A motor controller board sits in the closed control box of a mower. It needs a base that holds it and leads heat from its two track bridges, each 31 A rated and 60 A peak, into the box's 3 mm steel floor.

Positions are from the board's middle (x right, y forward):
- board 170 × 136, underside 10 above the floor, with M3 holes at x ±80 and ±27, y ±63, and at x ±80, y 4;
- thermal pad under the bridges: 108 × 30, 5 thick, 6 W/mK, centred at x -27, y 31; it should be squeezed by about 1;
- M6 nuts in the floor at x ±54, y ±75;
- room: 89 left, 101 right, 99 forward, 86 rearward.

The mower shakes, and the box gets hot in the sun. 600 a year.

The pad fixes the thickness. The board is 10 above the floor, and a 5 mm pad squeezed to 4 leaves 6 for the plate. Through the pad the resistance is 0.004 / (6 × 0.108 × 0.030) = 0.2 K/W. The plate then spreads the heat over its whole footprint of 176 × 166, because the steel floor alone would conduct it sideways poorly. That makes it aluminium; 5052-H32 is a common sheet and soft enough for press-in standoffs.

Ten 4.2 holes take the standoffs, one for each board hole. So many supports keep a board with heavy parts from flexing as the mower shakes.

The plate is 30 deeper than the board, so the four 6.6 floor holes lie outside the board's edge. The finished controller can be lowered in and screwed down from above. Outline and holes are laser-cut, and the standoff holes finished by drilling.

The part in build123d (millimetres):

```python
"""Board carrier."""

from build123d import *

CLEAR = {4: 4.5, 6: 6.6, 8: 9, 10: 11}  # ISO 273 clearance holes
STANDOFF_D = 4.2
BOARD_HOLES = [(u, v) for u in (-80, -27, 27, 80) for v in (-63, 63)] + [(-80, 4), (80, 4)]
CARRIER_T, CARRIER_L, CARRIER_W = 6, 176, 166  # it is the bridges' heat sink, and passes their heat to the floor of the box
CARRIER_SCREWS = [(u, v) for u in (-54, 54) for v in (-75, 75)]

with BuildPart() as plate:
    with BuildSketch():
        RectangleRounded(CARRIER_L, CARRIER_W, 5)
        with Locations(*BOARD_HOLES):
            Circle(STANDOFF_D / 2, mode=Mode.SUBTRACT)
        with Locations(*CARRIER_SCREWS):
            Circle(CLEAR[6] / 2, mode=Mode.SUBTRACT)
    extrude(amount=CARRIER_T)

result = plate.part
```
